At the end away from the drive, a rubber track turns back round this free wheel, its inner face 70 mm from the axle. Guide horns 20 mm high stand either side of the wheel's path, 23.8 mm apart at their feet. Two 6204-2RS bearings, 20 x 47 x 14, carry it, with outer faces 21 mm either side of the middle and a 14 mm distance tube between the inner rings; the fork's arms are 52 mm apart. Track pull loads the axle with up to 5 kN, and steering against a kerb pushes the rim sideways with about 1.4 kN. Mud must not pack behind the rim. 600 a year.

The horns leave a narrow path and the bearings need a wide hub, so the wheel is a thin rim and web on a long boss. Ductile iron, sand-cast flat round one core, gives that shape directly and bends before it breaks when a kerb strikes the rim. Only the tread, hub ends and seats are turned.

The tread is 20 mm wide, 1.9 clear of the horns on each side. Behind an 8 mm rim the web is also 8 mm, and five 20 mm holes through it let mud out. The hub is 60 mm across, with 6.5 mm of wall round the bearings, and 48 long, 2 mm clear of each arm.

The seats are 17 and 17.5 mm deep. The extra half millimetre leaves the distance tube to set the spacing, so tightening the axle can't load the balls. Between the seats the cored 40 mm bore leaves their shoulders.

The part in CadQuery (millimetres):

```python
"""Idler. Its tread runs between the guide horns."""

import cadquery as cq

PRESS = 0.02
LEAD_IN = 0.8
IDLER_BEARING = (20, 47, 14, 28.6)  # 6204-2RS
DRAFT = 2
CAST_R = 4
IDLER_D = 140
IDLER_RIM_W, IDLER_RIM_T, IDLER_WEB, IDLER_HUB_D, IDLER_HUB_W, IDLER_CORE = 20, 8, 8, 60, 48, 40
IDLER_HOLES, IDLER_HOLE_D, IDLER_HOLE_R = 5, 20, 46
IDLER_SEAT = 21
SEAT_FLOAT = 0.5  # a wheel's outer seat is this much deeper, so that the sleeve alone spaces the bearings
SIDES = (-1, 1)


def seat_depths(bearing, mouth, face):
    """From the mouths to the shoulders of a wheel's inner (-1) and outer (1) seat."""
    return {end: mouth - face + bearing[2] + SEAT_FLOAT * (end > 0) for end in SIDES}


IDLER_SEATS = seat_depths(IDLER_BEARING, IDLER_HUB_W / 2, IDLER_SEAT)


def bearing_seats(bearing, mouth, depths):
    """A wheel's two press seats for the outer rings, with their lead-ins."""
    r = (bearing[1] - PRESS) / 2
    seats = cq.Workplane("XZ")
    for end, depth in depths.items():
        half = [(0, mouth - depth), (r, mouth - depth), (r, mouth - LEAD_IN), (r + LEAD_IN, mouth), (0, mouth)]
        seats = seats.polyline([(x, end * z) for x, z in half]).close()
    return seats.revolve(360, (0, 0), (0, 1))


def idler_casting(stock=0):
    """Hub, web and rim, drafted from the middle; stock is added to the tread and the hub's ends."""
    hub, rim, tread = IDLER_HUB_D / 2, IDLER_D / 2 - IDLER_RIM_T, IDLER_D / 2 + stock
    half = [(0, IDLER_HUB_W / 2 + stock), (hub, IDLER_HUB_W / 2 + stock), (hub + DRAFT / 2, IDLER_WEB / 2), (rim - DRAFT / 4, IDLER_WEB / 2),
            (rim, IDLER_RIM_W / 2), (tread, IDLER_RIM_W / 2)]
    crown = [(tread + stock / 4, 0)] if stock else []
    wheel = (
        cq.Workplane("XZ")
        .polyline([(r, -z) for r, z in half] + crown + half[::-1])
        .close()
        .revolve(360, (0, 0), (0, 1))
        .edges()
        .filter(lambda e: e.geomType() == "CIRCLE" and abs(abs(e.Center().z) - IDLER_WEB / 2) < 0.01)
        .fillet(CAST_R - 1)
    )
    small, large = IDLER_HOLE_D / 2, IDLER_HOLE_D / 2 + DRAFT / 4
    hole = (
        cq.Workplane("XZ")
        .polyline([(0, -IDLER_WEB), (large, -IDLER_WEB), (small, 0), (large, IDLER_WEB), (0, IDLER_WEB)])
        .close()
        .revolve(360, (0, 0), (0, 1))
        .val()
    )
    holes = (
        cq.Workplane("XY")
        .polarArray(IDLER_HOLE_R, 0, 360, IDLER_HOLES)
        .eachpoint(lambda loc: hole.moved(loc))
    )
    return wheel.cut(holes)


seats = bearing_seats(IDLER_BEARING, IDLER_HUB_W / 2, IDLER_SEATS)
core = cq.Workplane("XY").circle(IDLER_CORE / 2).extrude(IDLER_HUB_W, both=True)

result = idler_casting().cut(core).cut(seats)
```
